- Closes the floor of a switchboard's cable room behind its partition, and lets the smaller cables in. It lies on the building's floor, indoors.
- Sizes count from the frame's left side (x), front (y) and floor (z).
- In front: the partition's rear face at y = 451.5, backed by a rail 50 high. Both have screw holes at x = 50 and 550, z = 25.
- Beside: rails with inner faces at x = 25 and 775. Behind: the next floor plate, from y = 700.5.
- Entries: five power cables with M50 glands, and one control cable with an M20 gland.
- The power cables are tied to rails on the left side. They must rise behind a busbar duct that spans x = 50 to 230 and reaches back to y = 543.
- The control cable goes to terminals on the partition at x = 505. An earth bar in front of it reaches back to y = 505.
- 800 a year.

This is a flat closure with round holes and one fixed edge, so it is laser-cut from 2 mm galvanised sheet and bent once. Unpainted sheet is enough indoors.

The plate is 748 wide, which leaves 1 beside each rail, and it stops 1 short of the next plate. Its front edge turns up 47, just under the rail's top. Two 6.6 holes in this flange let the same screws clamp plate, partition and rail together.

The gland holes are 0.3 over size: 50.3 and 20.3. The five large ones stand in two staggered rows at the left, near the tie rails. At 70 pitch, 19.7 of steel remains between neighbours in a row. The front row's edge lies at y = 556.8, nearly 14 behind the duct, so the cables rise freely. The control cable's hole, at x = 480 and y = 540, is close to its terminals and clears the earth bar by 25.

The model, in OpenSCAD:

```openscad
// Middle floor plate.

$fn = 96;

WIDTH = 800;
SHEET = 1.5;
PLATE = 2;
WEB = 50;
FLANGE = 25;
MID_Y = 400;  // front face of the uprights that carry the partition
WALL_Y = MID_Y + WEB;  // front face of the partition
WALL_REAR = WALL_Y + SHEET;
FLOOR_INSET = FLANGE + 1;
FLOOR_FLANGE = WEB - 3;
FLOOR_GAP = 1;
FLOOR_SEAM = 700;
GLAND_PLAY = 0.3;
GLANDS = [  // gland holes M50 and M20
    [50, [[165, 582], [235, 582], [120, 652], [190, 652], [260, 652]]],
    [20, [[480, 540]]]
];
FLOOR_SCREWS = [50, 550];
FRAME_CLEAR = 6.6;  // tapping screw 6.3
eps = 0.1;

// A rectangle from the origin, with its corner at the origin rounded.
module rounded_corner(size, radius) {
    hull() {
        translate([radius, radius]) circle(radius);
        translate([radius, 0]) square([size.x - radius, size.y]);
        translate([0, radius]) square([size.x, size.y - radius]);
    }
}

// The section of a bent sheet, with its outer corner at the origin.
module folded(size, thick) {
    difference() {
        rounded_corner(size, 2 * thick);
        translate([thick, thick]) rounded_corner(size, thick);
    }
}

// Lies on the floor, with one flange turned up against the partition, which a rail backs.
module floor_plate(flange_y, edge_y) {
    translate([FLOOR_INSET, flange_y, 0])
        rotate([90, 0, 90])
            linear_extrude(WIDTH - 2 * FLOOR_INSET)
                folded([edge_y - flange_y, FLOOR_FLANGE], PLATE);
}

difference() {
    floor_plate(WALL_REAR, FLOOR_SEAM - FLOOR_GAP / 2);

    // one for each power cable, and one for the control cable
    for (gland = GLANDS, spot = gland[1])
        translate([spot.x, spot.y, -eps])
            cylinder(d = gland[0] + GLAND_PLAY, h = PLATE + 2 * eps);

    for (x = FLOOR_SCREWS)
        translate([x, WALL_REAR - eps, WEB / 2])
            rotate([-90, 0, 0])
                cylinder(d = FRAME_CLEAR, h = PLATE + 2 * eps);
}
```
